Where the nose of a small aircraft's cabin meets its side panels, an arch must carry both skins and the door hinges. The joint's plane crosses the roof at y = 255, z = 1385 and leans 20 degrees, its foot forward. Outside corners of the section, as (x, z) each side of centre: (402, 465), (319, 1350), (210, 1385); the skins are 3 mm thick and bonded on. The arch stands against the front of two raked aluminium pillars, x = 274 to 304 each side, 21 mm ahead of the joint, and must clear keels whose tops are at z = 528. Each door has two hinges with two M4 screws each, 36 mm apart, about 13 to 15 mm behind the joint and centred at z = 751 and 1135. A door weighs 2.5 kg and feels 7.4 g in a hard landing. Four arches are needed a year.

One sheet can join both skins if its flange bridges the seam. The web stands about 22 mm ahead of the joint and its flanges run 45 mm aft, so nose and side panel each get roughly half as a bonding land. Five straight flanges follow the two sides, the two shoulders and the roof; they stop short of each other at the corners, so a press brake can fold them.

The material is 5052-H32, 1.21 mm thick, which folds to a 2 mm inside radius without cracking and can be stitch-welded to the pillars. The web's inner edge is at x = 278, which leaves 4 mm of each pillar's face bare for the stitches. Its feet end 6 mm above the keels.

Eight 5.4 mm holes in the side flanges take pressed-in M4 nuts, since 1.21 mm is too thin for a thread. A door pulls with 2.5 x 7.4 x 9.81 = 181 N, or 45 N a screw in shear, before the lever of the door's width is counted.

The model, in build123d:

```python
"""Front former. An arch on the front pillars, to which nose, side panels and door hinges are fastened."""

from math import atan2, cos, degrees, radians, sin, tan
from build123d import *

CLINCH_HOLE = 5.4
THIN = 1.21
GLUE = 0.05
BELLY, CHINE, SHOULDER, ROOF = (280, 385), (402, 465), (319, 1350), (210, 1385)
SECTION = [(0, BELLY[1]), BELLY, CHINE, SHOULDER, ROOF, (0, ROOF[1])]
SKIN = 3
NOSE_JOINT = 255
NOSE_RAKE = 20
TUBE = 30
KEEL_X = 289
BEAM_Z = 483
RAIL_Z = 1325
FORMER_AHEAD = 22
LAP = 45
KEEL_H = 60
DOOR = [(-282, 25), (400, 25), (495, 160), (238, 862), (-282, 862)]
DOOR_GAP = 2
HINGE_AT = (0.17, 0.72)
HINGE_SCREWS = (42, 36)


def outline(points, r=0):
    """A flat face through the corners, anticlockwise, each rounded to r."""
    area = sum(a[0] * b[1] - a[1] * b[0] for a, b in zip(points, [*points[1:], points[0]]))
    with BuildSketch() as s:
        Polygon(*(points if area > 0 else points[::-1]), align=None)
        if r:
            fillet(s.vertices(), r)
    return s.sketch


def fold(plane, a, b, angle, t, r=None):
    """The bend on the edge from a to b of a panel that lies left of it, and the plane of the next panel.
    That plane starts in the middle of the bend's end, with y running on."""
    a, b, up, r = plane.from_local_coords(a), plane.from_local_coords(b), plane.z_dir, r or inner_radius(t)
    back = (a - b).normalized()
    hinge = Axis(a + up * (t + r), back) if angle > 0 else Axis(a - up * r, -back)
    edge = Face(Wire.make_polygon([a, b, b + up * t, a + up * t]))
    start = Edge.make_line((a + b) / 2, (a + b) / 2 + up).rotate(hinge, abs(angle))
    return Solid.revolve(edge, abs(angle), hinge), Plane(start @ 0, x_dir=back, z_dir=start % 0)


def inner_radius(t):
    return round(t + 0.7)


def setback(angle, t):
    """From a bend's outside corner back to where the flat ends."""
    return (inner_radius(t) + t) * tan(radians(abs(angle) / 2))


def flange(plane, a, b, angle, t, length, holes=(), width=None):
    """A bend with a panel after it; holes are (x, y, diameter). Gives both solids and the panel's plane."""
    bend, on = fold(plane, a, b, angle, t)
    with BuildSketch() as s:
        Rectangle(width or (Vector(b) - Vector(a)).length, length, align=(Align.CENTER, Align.MIN))
        fillet(s.vertices().group_by(Axis.Y)[-1], 4)
        for x, y, d in holes:
            with Locations((x, y)):
                Circle(d / 2, mode=Mode.SUBTRACT)
    return [bend, Solid.extrude(on * s.face(), on.z_dir * t)], on


NOSE_PLANE = Plane((0, NOSE_JOINT, ROOF[1]), x_dir=(1, 0, 0), z_dir=(0, cos(radians(NOSE_RAKE)), sin(radians(NOSE_RAKE))))
KEEL_Z = BEAM_Z + (KEEL_H - TUBE) / 2  # flush with the floor beams underneath
KEEL_TOP = KEEL_Z + KEEL_H / 2


def side_plane(sx):
    """The outside of a side wall: x along the cabin, y up from the chine. z looks out on the right, and in on the left."""
    up = Vector(sx * (SHOULDER[0] - CHINE[0]), 0, SHOULDER[1] - CHINE[1])
    return Plane((sx * CHINE[0], 0, CHINE[1]), x_dir=(0, 1, 0), z_dir=Vector(0, 1, 0).cross(up))


def spot(plane, sx, at, depth=0, turn=0):
    """On that wall, with z looking out of it."""
    return plane(sx).location * Pos(*at, -sx * depth) * Rot(0, 0, turn) * Rot(90 - 90 * sx, 0, 0)


def inset(corners, by):
    """The corners of a polygon with all its sides moved in."""
    points = [Vector(c) for c in corners]
    sense = 1 if sum(a.cross(b).Z for a, b in zip(points, [*points[1:], points[0]])) > 0 else -1
    lefts = [Vector(0, 0, sense).cross(b - a).normalized() for a, b in zip(points, [*points[1:], points[0]])]
    return [tuple(c + (a + b) * (by / (1 + a.dot(b))))[:2] for c, a, b in zip(points, [lefts[-1], *lefts], lefts)]


def hinge_places():
    """On the door's front edge in the side wall: (along, up) and the edge's direction."""
    low, high = Vector(DOOR[2]), Vector(DOOR[3])
    way = (high - low).normalized()
    return [(tuple(low + (high - low) * share + Vector(way.Y, -way.X) * DOOR_GAP / 2)[:2], degrees(atan2(way.Y, way.X)) - 90) for share in HINGE_AT]


def hinge_screws(leaf):
    """leaf is 1 on the cabin and -1 on the door."""
    return [tuple((Pos(*at) * Rot(0, 0, turn) * Pos(leaf * HINGE_SCREWS[0] / 2, y)).position)[:2] for at, turn in hinge_places() for y in (-HINGE_SCREWS[1] / 2, HINGE_SCREWS[1] / 2)]


SPAN = 2 * KEEL_X - TUBE
FORMER_PLANE = Plane(NOSE_PLANE.offset(FORMER_AHEAD).origin, x_dir=(1, 0, 0), z_dir=-NOSE_PLANE.z_dir)


def rim(plane, first, last, length, ends=16):
    """Flanges that carry the skin, for sides first to last of the section: the web's corners in its plane, and the solids."""
    corners = SECTION[1:-1] + [(-x, z) for x, z in SECTION[-2:0:-1]]
    seats = inset(corners, SKIN + GLUE)
    points, solids = [], []
    for k in range(first, last + 1):
        a, b = (plane.to_local_coords(plane.intersect(Axis((x, 0, z), (0, 1, 0)))) for x, z in (seats[k % 8], seats[(k + 1) % 8]))
        way = (b - a).normalized()
        out = Vector(way.Y, -way.X) * (-1 if plane.z_dir.Y > 0 else 1)
        run = plane.to_local_coords(plane.origin + (0, plane.z_dir.Y, 0))
        angle = out.get_angle(run - way * run.dot(way))
        a, b = a + way * (ends if k == first else 16) - out * setback(angle, THIN), b - way * (ends if k == last else 16) - out * setback(angle, THIN)
        points += [(a.X, a.Y), (b.X, b.Y)]
        solids += flange(plane, *((b, a) if plane.z_dir.Y > 0 else (a, b)), angle, THIN, length - setback(angle, THIN))[0]
    return points, solids


points, flanges = rim(FORMER_PLANE, 1, 5, LAP, 45)
top, foot = ((z - FORMER_PLANE.origin.Z) / FORMER_PLANE.y_dir.Z for z in (RAIL_Z - TUBE / 2, KEEL_TOP + 6))
inner = SPAN / 2 + 4
with BuildPart() as p:
    extrude(FORMER_PLANE * outline(points + [(-inner - TUBE, foot), (-inner, foot), (-inner, top - 30), (30 - inner, top), (inner - 30, top), (inner, top - 30), (inner, foot), (inner + TUBE, foot)]), amount=THIN)
    add(flanges)
    with Locations(*(spot(side_plane, sx, at) for sx in (1, -1) for at in hinge_screws(1))):
        Hole(CLINCH_HOLE / 2, 8)

result = p.part
```
